Intermediate posts are needed for the railing round a machine platform: 20 a machine, 800 a year.

Heights count from the top of the platform's frame, on which the post stands. An 8 mm deck plate lies on the frame and has a 42.5 mm hole for each post. The top rail is a tube of 42.4 mm with its axis at 930 mm. A knee rail of 33.7 mm, axis at 445 mm, runs unbroken past all the posts of a panel, in the same vertical plane as the top rail. The widest spacing between posts is 925 mm.

Design for people leaning outward on the top rail with 300 N per metre. All joints are permanent. It stands indoors in a dusty hall.

The post holds the top rail against people who lean on it. One post takes 0.925 × 300 = 278 N, acting 1082 mm above the deck. In a tube of 42.4 x 3.2 mm that gives 278 × 1082 / 3594 = 84 N/mm² at the deck, well within S235. The tube also fits the deck's hole, so it can be welded to the plate while its end stands on the frame.

It is sawn to 1082 mm and coped at the top to 42.5 mm. The top rail lies in this saddle, which gives the weld a close joint on both sides.

A 33.8 mm hole at 560 mm lets the knee rail pass straight through, so that rail needs no cuts at the posts. The hole takes away the walls facing along the railing. It leaves the inner and outer sides, which carry the bending when someone leans outward.

The post is drawn for higher rails than the brief gives. With the top rail's axis at 930 mm, the top of the railing would lie only 943 mm above the deck, and a platform 4.5 m above the floor needs at least 1100 mm (ISO 14122-3). An axis at 1090 mm brings it to 1090 + 21.2 − 8 = 1103 mm. The knee rail's axis rises to 560 mm, which leaves a gap of 492 mm between the rails. Under the knee rail 535 mm would be open, and a toe board of 100 mm on the deck cuts that to 435 mm, so both gaps stay under 500 mm.

The designer of the rails is therefore asked to raise the top rail's axis from 930 to 1090 mm and the knee rail's from 445 to 560 mm, and the deck's designer to add the toe board. The post fits only rails at these new heights.

The model, in CadQuery:

```python
"""Railing post."""

import cadquery as cq

TOP_TUBE = (42.4, 3.2)
MID_TUBE = (33.7, 2.6)
RAILING_H = 1090  # the railing's top lies 1103 above the deck
RAILING_MID = 560


def bore(d, z):
    return cq.Workplane("YZ").center(0, z).circle(d / 2).extrude(30, both=True)


high = RAILING_H
mid = RAILING_MID

result = (
    cq.Workplane("XY")
    .circle(TOP_TUBE[0] / 2)
    .circle(TOP_TUBE[0] / 2 - TOP_TUBE[1])
    .extrude(high - 8)
    .cut(bore(TOP_TUBE[0] + 0.1, high))
    .cut(bore(MID_TUBE[0] + 0.1, mid))
)
```
